- The fixed half of an overload clutch on a joint shaft in a prosthetic hand. It also serves as that end's bearing journal.
- Heights run along the shaft from the gear wheel's mid-plane.
- Shaft: 5 mm round up to 4.2, then 3.56 mm square.
- Opposite half: twelve even dogs with round tops of 0.75 mm radius, between radii 4.5 and 5.7. Seated, their tops stand at 2.9. Springs press them in with 394 N, rising to 425 N as they start to ride out. They must let go at about 3.5 N m, within 0.25 mm of lift.
- Gear wheel: its 6.6 mm boss ends at 2.62 and must be kept there.
- Plastic bush: 8.06 mm bore, from 3.65. An O-ring seals on the journal from 4.85 to 5.65.
- The driven lever begins at 5.75. The case bore is 12.5 mm.
- Grease inside, water outside. 1,200 pieces a year.

One small ring has to be clutch face, end stop and journal, so it must be hard and must not rust. I turn it from 420 stainless, mill the notches, broach the square, harden it to 52 HRC and grind it.

The flange is 11.4 mm across and carries twelve notches with 45 degree flanks. On a mean radius of 5.1 mm, 425 N gives 2.2 N m from the slope alone, and friction has to supply the rest, so the release torque is set on a rig. The notches are 0.35 mm deep and leave 0.55 mm of flange behind them. The dogs touch the flanks and not the floor.

The flange's face lies at 2.65, which gives the wheel 0.03 mm of play. Behind it the journal keeps its 8 mm up to 5.45, and a 0.3 mm chamfer ends it at 5.75, flush with the lever. The O-ring's outer edge overhangs the chamfer, but its middle, where it bears, is at 5.25, 0.2 mm inside the full diameter.

A 4.97 mm bore is pressed on the 5 mm shaft, home against the shoulder of its square. The 3.6 mm square takes the torque: 3 × 3.5 N m / (3.56² × 1.55 mm³) is about 535 MPa at its edges, well within the hardened steel.

CAD program (CadQuery, mm):

```python
"""Shaft sleeve. The notched half of the clutch. It is pressed home against the shoulder of the shaft's square."""

import math
import cadquery as cq

FORK_IN = 5.75
SQUARE = 3.6
JOURNAL_D = 8
JOURNAL_AT = 3.65
SLEEVE_STOP = 4.2
DOGS = 12
DOG_R = (4.5, 5.7)
DOG_ROUND = 0.75
DOG_TOP = 2.9
DOG_FACE, DOG_FLANK, NOTCH_FLOOR, NOTCH_START = 2.65, 45, 3, 4.3  # the sleeve's face, and its notches
JOURNAL_END = ((JOURNAL_D / 2, FORK_IN - 0.3), (JOURNAL_D / 2 - 0.3, FORK_IN))
DOG_SLEEVE = ((2.485, DOG_FACE), (DOG_R[1], DOG_FACE), (DOG_R[1], JOURNAL_AT - 0.1), (JOURNAL_D / 2, JOURNAL_AT - 0.1), *JOURNAL_END, (1.75, FORK_IN), (1.75, SLEEVE_STOP), (2.485, SLEEVE_STOP))


def notch_half(z):
    """Half the width of a notch at z; both its flanks touch the dog."""
    return DOG_ROUND / math.cos(math.radians(DOG_FLANK)) - (z - (DOG_TOP - DOG_ROUND)) * math.tan(math.radians(DOG_FLANK))


run_in = notch_half(DOG_FACE) - notch_half(NOTCH_FLOOR)
notch = (
    cq.Workplane("XY", origin=(NOTCH_START - run_in, 0, DOG_FACE))
    .rect(3, 2 * notch_half(DOG_FACE), centered=(False, True))
    .workplane(offset=NOTCH_FLOOR - DOG_FACE)
    .center(run_in, 0)
    .rect(3, 2 * notch_half(NOTCH_FLOOR), centered=(False, True))
    .loft(combine=False)
)

sleeve = cq.Workplane("XZ").polyline(DOG_SLEEVE).close().revolve(360, (0, 0, 0), (0, 1, 0))
for i in range(DOGS):
    sleeve = sleeve.cut(notch.rotate((0, 0, 0), (0, 0, 1), i * 360 / DOGS))
sleeve = sleeve.cut(
    cq.Workplane("XY", origin=(0, 0, SLEEVE_STOP)).rect(SQUARE, SQUARE).extrude(FORK_IN - SLEEVE_STOP)
)

result = sleeve
```
